This gear carries the drive of a robot's slewing axis from a motor pinion to a centre gear. Heights count from the lower face of its bearing, a double-row ball bearing 25 × 52 × 20.6 mm on a fixed pin, whose 29 mm shoulder stands on the inner ring. The pinion has 24 teeth, lies 114 mm away and spans −2 to 26 mm; the centre gear has 120 teeth, lies 210 mm away and spans 0 to 25 mm. Both are 20° spur gears of module 2. The room is 198 mm across, from −29 to 30 mm, and holds oil up to 12 mm. The pinion gives 29 N m, 72 N m at peak, in both directions at up to 3,940 rpm. 600 are needed a year.

The centre distances leave one tooth number: 2 × 114 / 2 − 24 = 90, and 210 − 120 = 90 agrees. The tip circle is 184 mm, which leaves 7 mm to the wall.

At peak the tooth force is 72 / 0.024 = 3,000 N. Over a 25 mm face that bends a tooth with roughly 140 MPa, first one way and then the other, as each tooth meets both neighbours on opposite flanks. Tempered 42CrMo4 bears this. The teeth are hobbed and induction-hardened to 52 HRC against wear, and at 10 m/s the flanks need grinding afterwards. Each tooth is 0.05 mm thin for backlash.

The bearing is pressed into a ground bore of 51.98 mm from below. Above it the bore narrows to 46 mm, so a 4.4 mm lip rests on the outer ring and carries the gear's weight, while the pin's shoulder passes through freely.

CAD program (CadQuery, mm):

```python
"""Idler."""

import math
import cadquery as cq

LEAD_IN = 0.8
SNUG = 0.01
MODULE = 2
IDLER_TEETH = 90
BACKLASH = 0.05
IDLER_BEARING = (25, 52, 20.6)
WHEEL_WIDTH = 25


def polar(radius, angle):
    return radius * math.cos(math.radians(angle)), radius * math.sin(math.radians(angle))


def toothed(teeth):
    """An involute spur gear of 20 degrees, with a tooth on +x."""
    pitch = MODULE * teeth / 2
    base, root, tip = pitch * math.cos(math.radians(20)), pitch - 1.25 * MODULE, pitch + MODULE
    middle = (root + tip) / 2

    def involute(r):
        angle = math.acos(base / r)
        return math.tan(angle) - angle

    def flank(r, k, side):
        return polar(r, k * 360 / teeth + side * math.degrees((math.pi * MODULE / 2 - BACKLASH) / 2 / pitch + involute(pitch) - involute(r)))

    outline = cq.Workplane("XY").moveTo(*flank(root, 0, -1))
    for k in range(teeth):
        outline = (
            outline.threePointArc(flank(middle, k, -1), flank(tip, k, -1))
            .lineTo(*flank(tip, k, 1))
            .threePointArc(flank(middle, k, 1), flank(root, k, 1))
        )
        if k < teeth - 1:
            outline = outline.lineTo(*flank(root, k + 1, -1))
    return outline.close()


IDLER_SEAT = IDLER_BEARING[1] - 2 * SNUG
IDLER_BORE = [(23, WHEEL_WIDTH), (23, IDLER_BEARING[2]), (IDLER_SEAT / 2, IDLER_BEARING[2]), (IDLER_SEAT / 2, LEAD_IN), (IDLER_SEAT / 2 + LEAD_IN, 0)]

bore = (
    cq.Workplane("XZ")
    .polyline([*IDLER_BORE, (0, 0), (0, WHEEL_WIDTH)])
    .close()
    .revolve(360, (0, 0, 0), (0, 1, 0))
)
idler = toothed(IDLER_TEETH).extrude(WHEEL_WIDTH).cut(bore)

result = idler
```
